Sliding in a groove that runs through two joined gripper brackets, this nut draws both up against a crossbar when two M4 screws, 10 mm apart and centred on the brackets' seam, are tightened to about 1,500 N each. The groove is 6.6 mm wide with a full-radius floor 5.9 mm below its two flat lips, and the lips leave a mouth 4.2 mm wide; the screws end 4.5 mm below the lips' undersides. Each bracket is 31 mm long, the fingers' grip tries to tilt the pair on the bar, and 800 nuts are made a year.

Threads are what this piece is for, and they are undone at every change of setting, so I mill it from 303 stainless. Its height is 4.5 mm, which uses all of the screw's reach.

The top is flat and 6.2 mm wide, so it bears 1 mm on each lip and pulls straight up. The lower edges have 1.2 mm bevels at 45°. Without them the corners would lie 3.6 mm from the centre of the groove's floor, whose radius is 3.3 mm, and the nut would not go in.

It is 24 mm long, with 12 mm in each bracket. Each screw's 1,500 N then spreads over about 24 mm² of lip, some 60 MPa. The corners are rounded to 1 mm.

CAD program (build123d, mm):

```python
"""Slot nut. Bar nut with one thread in each bracket of a pair; its origin is the face that bears on the lips"""

from build123d import *

NUT_L, NUT_W, NUT_H, NUT_R, NUT_BEVEL = 24, 6.2, 4.5, 1, 1.2
SLOT_PITCH = 10
CLAMP_D = 4


def outline(corners):
    """A face through (u, v) or (u, v, corner radius)."""
    with BuildSketch() as sketch:
        with BuildLine():
            Polyline([c[:2] for c in corners], close=True)
        make_face()
        for u, v, *radius in corners:
            if radius and radius[0]:
                fillet(sketch.vertices().sort_by_distance((u, v, 0))[0], radius[0])
    face = sketch.face()
    return face if face.normal_at().Z > 0 else -face


def both_sides(corners):
    """The corners of a right half, followed by their mirror images."""
    return [*corners, *((-u, *rest) for u, *rest in reversed(corners))]


def side(x):
    """The plane of y and z at that x; it looks toward +x."""
    return Plane.YZ.offset(x)


def nut_outline():
    return outline(both_sides([(NUT_L / 2, -NUT_W / 2, NUT_R), (NUT_L / 2, NUT_W / 2, NUT_R)]))


section = outline(both_sides([(NUT_W / 2 - NUT_BEVEL, -NUT_H), (NUT_W / 2 - NUT_BEVEL + NUT_H, 0)]))
with BuildPart() as nut:
    extrude(nut_outline(), -NUT_H)
    extrude(side(0) * section, NUT_L, both=True, mode=Mode.INTERSECT)
    with GridLocations(SLOT_PITCH, 0, 2, 1):
        Hole(CLAMP_D / 2)

result = nut.part
```
